A 205 kg granite slab lies in a steel tray on three rubber pads, so that the tray can't twist it. Two of its corners therefore hang free. If someone leans hard on one, the slab must not tip.

- Datum: the tray's floor. The slab's underside lies at 8 mm with the pads unloaded.
- Pads at x, y = (-575, ±270) and (575, 0) mm; the free corners are at (575, ±270) mm.
- In normal use the slab must not touch this part.
- The slab starts to tip at about 1000 N on a free corner. Allow another 1000 N on this part.
- The tray is 3 mm mild steel, welded and then powder coated. Its side starts to bend up 31 mm from the corner point.
- 600 a year, at the lowest cost.

This only has to be a hard spot just below the slab, so it is a slice of round bar. At 4 mm high it leaves 4 mm under the slab, less the tray's warp, the coating and whatever the pads sink under load; that remainder has to be tested. If a corner does go down, on a flat tray it stops after about 0.9°.

The gap is that large because of the tray. A welded tray of this length can be 2 mm out of flat. The pads stand on it too, so a free corner can lie up to 3 mm above their plane: 2 mm above the pad beside it, and 1 mm more if the two far pads differ by 2 mm. With a sawn slice 0.2 mm too high, that takes 3.2 mm of the gap, and at worst 0.8 mm remains for the coating and the pads. A stop only 0.5 mm below the slab could stand up to 2.7 mm too high and carry the slab in normal use. If the tray is warped the other way, the gap grows to as much as 7.2 mm, and a corner stops only after about 1.6°.

Lying flat on the 30 mm diameter, the slab would spread 1000 N over 707 mm², 1.4 MPa, which is gentle on granite. Tipped by 0.9°, though, it is 0.5 mm out of parallel across the stop and bears on the rim, where the pressure is far higher. Whether that chips the slab's underside has to be tested. At this diameter the stop stays 16 mm clear of the tray's bend, which leaves room for a weld all round. With a leg of 3 mm, the weld stays 1 mm below the stop's top.

Mild steel welds straight to the tray and is coated with it. Sawing gives the height in one cut, and nothing else needs machining.

The model, in CadQuery:

```python
"""Slab stop."""

import cadquery as cq

PAD_T = 8
SLAB_STOP_D = 30
SLAB_STOP_H = PAD_T - 4  # clear of the slab even on a tray 2 mm out of flat

result = cq.Workplane("XY").circle(SLAB_STOP_D / 2).extrude(SLAB_STOP_H)
```
